Please design the block that guides a door's latch bar. The upright bar has hooks that grip the cabinet's frame, and it slides 21.7 mm up to release them. Two blocks hold it to its steel door, 150 and 1090 mm above the door's lower edge.

The bar is 5 mm thick and stands edge-on to the door, 42.5 to 47.5 mm from the door's free edge. At each block it has a slot for a shoulder screw: shoulder 8 mm across and 6 mm long, thread M6 and 11 mm long. The screw's axis is level, 11.25 mm behind the door sheet's inner face. Its shoulder seats 42 mm from the free edge, and your block lies between there and that edge.

Behind the sheet there are 22 mm of depth. The slot's ends stop the bar on the screws. If someone pries at the door, the bar pulls the blocks away from the sheet. Yearly need: 720, for outdoor use.

Two forces reach this block: a pull straight off the door when someone pries, and a push along the bar when its slot runs onto the screw. A solid block welded to the sheet takes both, and leaves no bolt head on the door's face. The weld runs along three sides of the foot only: the bar slides 0.5 mm from the side where the screw seats, and a bead there would foul it.

It is laser-cut from 12 mm S235 plate. That thickness holds the whole 11 mm of M6 thread, so the screw does not come out at the far side. The foot is 30 mm long in the bar's direction, because the end stop pushes that way, 11.25 mm above the weld.

Beyond the screw's axis the block goes on for 10 mm, which leaves 7 mm of metal over the thread. The total height of 21.25 mm stays inside the door's depth. With the screw seated, the 6 mm shoulder gives the 5 mm bar 0.5 mm of play on each side. The block is powder-coated with the door.

The model, in FreeCAD:

```python
"""Bar lug.

The origin is on the screw's axis, where its shoulder seats. x points away from the door sheet, y runs along the bar,
and the block lies on the -z side, toward the door's free edge. BAR_Y counts from the sheet's outer face.
"""

import FreeCAD as App
import Part
from FreeCAD import Vector

SHEET = 2.75  # 12-gauge galvanised
BAR_Y = 14
BAR_W = 20
LUG_T, LUG_W = 12, 30

x_min = SHEET - BAR_Y
lug = Part.makeBox(BAR_W / 2 - x_min, LUG_W, LUG_T, Vector(x_min, -LUG_W / 2, -LUG_T))
lug = lug.cut(Part.makeCylinder(6 / 2, LUG_T, Vector(0, 0, -LUG_T)))

result = lug
Part.show(result)
```
